- Holds an emergency stop button out to the side of a large screen, where a bystander can hit it.
- It mounts on the outer face of a 30 mm wide post behind the screen. Two M5 threaded inserts lie 156 mm apart along the post, their heads 1 mm proud.
- Button housing: 68 x 68 mm, 92 mm tall with its button, midway between the inserts and facing straight out. Two M4 threads in its back lie on a diagonal, 40 mm across the post and 54 mm along it.
- The screen's edge is 200 mm out from the post's face. The button must end just inside it, so that doorways do not catch it.
- Load: a 100 N push on the button.
- Outdoors in dry weather, now and then a shower.
- 40 a year.

The button's reach sets the height. With 92 mm of housing and button, a seat 101 mm from the post brings the button's end to 193 mm, 7 mm inside the screen's edge. The inserts' heads take 1 mm of that, so the bracket is 100 mm tall.

One strip of 2 mm aluminium, cut by laser and folded four times, makes seat, legs and feet. The legs splay by about 15 degrees, so that the feet's screws lie beyond the housing and a driver reaches them. The push compresses them with only about 1 MPa. The feet are the weakest place: 50 N acts 13 mm from each screw, on 28 x 2 mm, which makes about 35 MPa.

The seat is 52 x 76 mm, and the legs taper to feet 28 mm wide, which stay within the post's face. The feet have 6.6 mm holes for M5, to take up the inserts' tolerance. The seat has two 4.5 mm holes on the housing's diagonal. Its screws go in from behind, before the bracket is mounted.

The model, in OpenSCAD:

```openscad
// Stop bracket. A hat with splayed legs. The station's back is z = 0, and y runs along the upright.

$fn = 96;
eps = 0.01;

CLEAR_4 = 4.5;  // clearance holes
CLEAR_6 = 6.6;
RIVET_HEAD = 1;  // head height of an M5 rivet nut
SHEET_T = 2;
MAST_X = 200;
MAST = 30;
// a stop button faces each side, 1150 above the road and just within the screen's edge
STOP_X = 316;
STOP_Z = 625;
STOP_SCREW_GAP = 156;
STOP_BRACKET = [52, 76];
STOP_FOOT = [28, 22];
STOP_FIX = [40, 54];
STOP_SCREWS = [for (k = [-1, 1]) STOP_Z + k * STOP_SCREW_GAP / 2];
SIDES = [-1, 1];

STOP_STAND = STOP_X - MAST_X - MAST / 2 - RIVET_HEAD;  // from the upright's rivet nuts to the station's back

t = SHEET_T;
width = STOP_BRACKET[0];
length = STOP_BRACKET[1];
foot_w = STOP_FOOT[0];
foot_l = STOP_FOOT[1];
sole = t / 2 - STOP_STAND;
knee = STOP_SCREW_GAP / 2 - foot_l / 2 - t;
toe = STOP_SCREW_GAP / 2 + foot_l / 2 - t;

// Points on one side, followed by their mirror image.
function both_sides(half) =
    concat(half, [for (i = [len(half) - 1 : -1 : 0]) [-half[i][0], half[i][1]]]);

// Area grown by d, with its outer corners rounded to r_out and its inner ones to r_in.
module rounded(points, d, r_out, r_in) {
    offset(r = -r_in) offset(delta = r_in)
        offset(r = r_out) offset(delta = d - r_out)
            polygon(points);
}

// Section of sheet t thick along the edge of an area, with inside bend radius r.
module folded(points, t, r) {
    difference() {
        rounded(points, t / 2, r + t, r);
        rounded(points, -t / 2, r, r + t);
    }
}

// The hat's middle line, closed well past the toes and below the sole, where the outline trims it.
module hat() {
    half = [
        [length / 2, -t / 2],
        [knee, sole],
        [toe + 4 * t, sole],
        [toe + 4 * t, sole - 10 * t]
    ];
    rotate([90, 0, 90])
        linear_extrude(width + 2 * eps, center = true)
            folded(both_sides(half), t, t);
}

// Front view, tapering from the station to the feet.
module outline() {
    half = [
        [width / 2, t],
        [width / 2, -4 * t],
        [foot_w / 2, sole + 4 * t],
        [foot_w / 2, sole - t]
    ];
    rotate([90, 0, 0])
        linear_extrude(2 * toe, center = true)
            polygon(both_sides(half));
}

// Hole through a sheet whose top is z = 0.
module hole(d) {
    translate([0, 0, -t - 1])
        cylinder(d = d, h = t + 2);
}

difference() {
    intersection() {
        hat();
        outline();
    }
    for (s = SIDES)
        translate([s * STOP_FIX[0] / 2, s * STOP_FIX[1] / 2, 0])
            hole(CLEAR_4);
    for (z = STOP_SCREWS)
        translate([0, z - STOP_Z, sole + t / 2])
            hole(CLEAR_6);
}
```
